- Body cover of a mobile robot, hiding batteries and controls. Datum: rear axle, x rearward, z from the floor.
- Chassis inside: y = ±348 up to z = 215, from x = −660 to −145; a nose runs on to x = −955, 180 wide at its tip.
- Rear wheels: 240 across, out to y = ±343, with bolt heads to ±350.
- Mast: x = −55 to 120, y = ±120, already standing when the hood goes on.
- M6 nuts in brackets, with 2 mm rubber washers: (−966, ±60, 250) and (124, ±215, 285).
- A steering arm swings 60 degrees each way about x = −680. It passes under the nose up to z = 140, then rises 348 from that axis. Above z = 260 it bows back over the hood: it is 299 from the axis at z = 500, and 238 at z = 600.
- A lid, 538 wide, from x = −691 to −11, covers the service opening; fingers must get under its right edge.
- Charging socket: right side, (−410, 105).
- The brake's release lever stands out at the rear, under the hood's edge. Its ball swings from y = 172 to 212 at x = 150, with its top at z = 193.
- 300 a year; knocks from pallets.

The hood is about 1.11 m long and 0.74 m wide. At 300 a year an injection tool of that size can't pay, so it is vacuum formed from ABS, which is tough and coloured through. The wall is 3 mm after forming. About 0.8 m² of sheet is drawn out to 2.3 m² and thins to roughly a third, so the sheet must start at about 9 mm; the deep corners come out thinnest.

Forming asks for a shape that narrows upward. The flanks lean about 3 degrees, and the shoulders are well rounded.

The nose is fuller than an ellipse, which makes room for the chassis but stays inside the steering arm's circle. Its lower edge is trimmed at z = 144, above the arm; behind that the skirt drops to 62. The rear edge is trimmed at z = 195, 2 above the top of the release lever's ball.

The service opening is 516 wide, so the lid overlaps it by 11 mm each side, and a notch in its right edge takes the fingers. The slot for the mast has 4 mm of play and runs out through the rear wall, so the hood can come from the front, held high, and be lowered round the mast.

Openings are routed after forming. The four screw holes are 7 mm, for tolerance.

The part in CadQuery (millimetres):

```python
"""Hood."""

import math
import cadquery as cq

THICK = 10
RIGHT = (0, 1, 0)
SIDES = (-1, 1)
TUB_TOP = 215
DECK_Z = 248
DECK_T = 12
DECK_TOP, NOSE_TOP = DECK_Z + DECK_T, TUB_TOP + THICK
MAST_HALF = 120
INLET_AT, INLET_WINDOW = (-410, 105), (56, 44)  # x and z of the charger's mains inlet, behind windows in tub and hood
HOOD_ROWS = [(55, 0, -984, 142, 369, 400, 50), (200, 0, -976, 134, 361, 400, 50), (345, 0, -968, 126, 353, 400, 50),
             (450, 2, -892, 121, 348, 380, 50), (560, 4, -800, 119, 332, 360, 50), (625, 5, -675, 114, 250, 300, 50),
             (660, 5, -430, 92, 165, 230, 45), (668, 5, -250, 40, 80, 120, 30)]
HOOD_WALL, NOSE_FULLNESS, HOOD_HEM = 3, 2.4, 62  # fullness: superellipse power of the nose, seen from above
HOOD_NOSE_Z, HOOD_TAIL_Z = 144, 195
HOOD_EDGE = [(-1100, HOOD_NOSE_Z), (-790, HOOD_NOSE_Z, 70), (-738, HOOD_HEM, 10)]
HOOD_ARCH = [(-208, HOOD_HEM, 50), (-178, 195, 110), (-35, 275, 150), (95, HOOD_TAIL_Z, 60), (220, HOOD_TAIL_Z)]
HOOD_SCREW_RISE, HOOD_SCREW_YS = 25, (60, 215)  # above the bracket's foot; front and rear
MAST_GAP = 4
HATCH_INSET = 11
LID_ROWS = [(611, 5, -691, -11, 269, 321, 14), (640, 5, -686, -16, 266, 318, 22), (648, 4.8, -650, -28, 238, 320, 40),
            (661, 2.5, -450, -40, 198, 250, 50), (662, 0, -300, -48, 160, 110, 50)]
GRIP_XS, GRIP_Y = (-600, -520), 268  # a notch in the hatch's right edge, for the fingers that lift the lid


def side_view(y):
    """For plates drawn in x and z, whose thickness runs from y to the left."""
    return cq.Workplane("XZ", origin=(0, y, 0))


def hood_fixing(front, y):
    """The frame of a hood screw, on the outer skin, with z outward."""
    z = (NOSE_TOP if front else DECK_TOP) + HOOD_SCREW_RISE
    low, high = HOOD_ROWS[:2]
    _, _, nose_x, rear, half, nose, _ = (a + (b - a) * (z - low[0]) / (high[0] - low[0]) for a, b in zip(low, high))
    draft = (low[3] - high[3]) / (high[0] - low[0])
    if not front:
        return cq.Plane((rear, y, z), RIGHT, (1, 0, draft))
    u, v = (1 - (abs(y) / half) ** NOSE_FULLNESS) ** (1 / NOSE_FULLNESS), abs(y) / half
    turn = math.copysign((v / u) ** (NOSE_FULLNESS - 1) * nose / half, y)
    return cq.Plane((nose_x + nose * (1 - u), y, z), (-turn, -1, 0), (-1, turn, draft))


HOOD_FIXINGS = [hood_fixing(front, s * y) for front, y in zip((True, False), HOOD_SCREW_YS) for s in SIDES]


def outline(workplane, corners):
    """Lines through the corners (x, y), rounded where one has a radius as its third number."""
    ends = []
    for k, corner in enumerate(corners):
        p = cq.Vector(*corner[:2])
        if len(corner) < 3 or not corner[2]:
            ends.append((p, None, p))
            continue
        a, b = ((cq.Vector(*corners[j % len(corners)][:2]) - p).normalized() for j in (k - 1, k + 1))
        half = a.getAngle(b) / 2
        reach = corner[2] / math.tan(half)
        ends.append((p + a * reach, p + (a + b).normalized() * (corner[2] / math.sin(half) - corner[2]), p + b * reach))
    last = ends[-1][2]
    path = workplane.moveTo(last.x, last.y)
    for start, middle, end in ends:
        if (start - last).Length > 1e-6:
            path = path.lineTo(start.x, start.y)
        if middle is not None:
            path = path.threePointArc((middle.x, middle.y), (end.x, end.y))
        last = end
    return path.close()


def rect(x0, x1, y0, y1, r=0):
    return [(x0, y0, r), (x1, y0, r), (x1, y1, r), (x0, y1, r)]


def both_sides(half):
    """An outline that is symmetric about y = 0."""
    return half + [(c[0], -c[1], *c[2:]) for c in reversed(half)]


def inlet_window():
    (x, z), (w, h) = INLET_AT, INLET_WINDOW
    return rect(x - w / 2, x + w / 2, z - h / 2, z + h / 2, 8)


def running(steps):
    """The running totals of the steps, from 0."""
    totals = [0]
    for step in steps:
        totals.append(totals[-1] + step)
    return totals


def smoothed(rows, count):
    """Rows at even steps along a curve that cuts the table's corners, so that the skin flows."""
    for _ in range(4):
        rows = [rows[0], *[tuple(p + (q - p) * f for p, q in zip(a, b)) for a, b in zip(rows, rows[1:]) for f in (0.25, 0.75)][1:-1], rows[-1]]
    run = running(math.hypot(b[0] - a[0], (b[2] - a[2]) / 2, b[4] - a[4]) for a, b in zip(rows, rows[1:]))
    spots = []
    for k in range(count):
        s = run[-1] * k / (count - 1)
        spots.append((min(sum(r <= s for r in run), len(run) - 1), s))
    return [tuple(p + (q - p) * (s - run[i - 1]) / (run[i] - run[i - 1]) for p, q in zip(rows[i - 1], rows[i])) for i, s in spots]


def ring(z, tilt, front, rear, half, nose, corner):
    """One side of a ring as four runs of points: nose, flank, rear corner, back."""
    power, slope = 2 / NOSE_FULLNESS, math.tan(math.radians(tilt))
    turns = [math.pi / 2 * (k / 12 - 0.03 * math.sin(2 * math.pi * k / 12)) for k in range(13)]
    runs = [[(front + nose * (1 - abs(math.cos(t)) ** power), half * math.sin(t) ** power) for t in turns],
            [(front + nose + (rear - corner - front - nose) * k / 4, half) for k in range(5)],
            [(rear - corner + corner * math.sin(t), half - corner + corner * math.cos(t)) for t in (k * math.pi / 8 for k in range(5))],
            [(rear, (half - corner) * (1 - k / 3)) for k in range(4)]]
    return [[cq.Vector(x, y, z + slope * x) for x, y in run] for run in runs]


def skin(table, count, wall=0.0):
    """The solid inside a cover's outer face, or with wall, the room inside the cover."""
    rows = smoothed(table, count)
    rings, wires = [ring(*row) for row in rows], []
    knots = [running((b - a).Length for a, b in zip(run, run[1:])) for run in rings[count // 2]]  # the same in all rings
    for k, runs in enumerate(rings):
        below, above, tilt = rings[max(k - 1, 0)], rings[min(k + 1, count - 1)], math.radians(rows[k][1])
        along, across, up = cq.Vector(math.cos(tilt), 0, math.sin(tilt)), cq.Vector(*RIGHT), cq.Vector(-math.sin(tilt), 0, math.cos(tilt))
        ways, edges = [across, along, along, across * -1, across * -1], []
        for i, run in enumerate(runs):
            points = []
            for j, p in enumerate(run):
                way = ways[i] if j == 0 else ways[i + 1] if j == len(run) - 1 else run[j + 1] - run[j - 1]
                inward = way.cross(above[i][j] - below[i][j]).normalized()
                if k in (0, count - 1):  # the end rings stay flat
                    inward = (inward - up * inward.dot(up)).normalized() if k == 0 else inward - up * (inward.dot(up) + 1)
                points.append(p + inward * wall)
            ends = [w * ((points[j + 1] - points[j]).Length / (knots[i][j + 1] - knots[i][j])) for w, j in zip(ways[i:i + 2], (0, -2))]
            for s in (1, -1):
                edges.append(cq.Edge.makeSpline([cq.Vector(p.x, s * p.y, p.z) for p in points],
                                                tangents=[cq.Vector(w.x, s * w.y, w.z) for w in ends],
                                                parameters=knots[i], scale=False))
        wires.append(cq.Wire.assembleEdges(edges[0::2] + edges[-1::-2]))
    return cq.Workplane(obj=cq.Solid.makeLoft(wires))


def hood_skin(wall=0.0):
    return skin(HOOD_ROWS, 28, wall)


def grip_notch():
    return rect(*GRIP_XS, GRIP_Y - 120, GRIP_Y, 20)


def hatch():
    """The opening under the lid, and the slot for the mast, seen from above."""
    _, _, front, rear, half, nose, _ = LID_ROWS[0]
    w, slot, front = half - HATCH_INSET, MAST_HALF + MAST_GAP, front + HATCH_INSET + 4
    return both_sides([(200, slot), (rear + 4, slot, 8), (rear + 4, w, 8), (front + 0.62 * nose, w, 320), (front + 0.2 * nose, 0.72 * w, 210), (front, 0.3 * w, 200)])


HOOD_CUT = [*HOOD_EDGE, *HOOD_ARCH, (220, 0), (-1100, 0)]  # what is trimmed away, seen from the side

hood = (
    hood_skin()
    .cut(hood_skin(HOOD_WALL))
    .cut(outline(side_view(400), HOOD_CUT).extrude(800))
    .cut(outline(cq.Workplane("XY", origin=(0, 0, 150)), hatch()).extrude(600))
    .cut(outline(cq.Workplane("XY", origin=(0, 0, 400)), grip_notch()).extrude(300))
    .cut(outline(side_view(400), inlet_window()).extrude(100))
)
for fixing in HOOD_FIXINGS:
    hood = hood.cut(cq.Workplane(fixing).workplane(offset=3).circle(7 / 2).extrude(-10))

result = hood
```
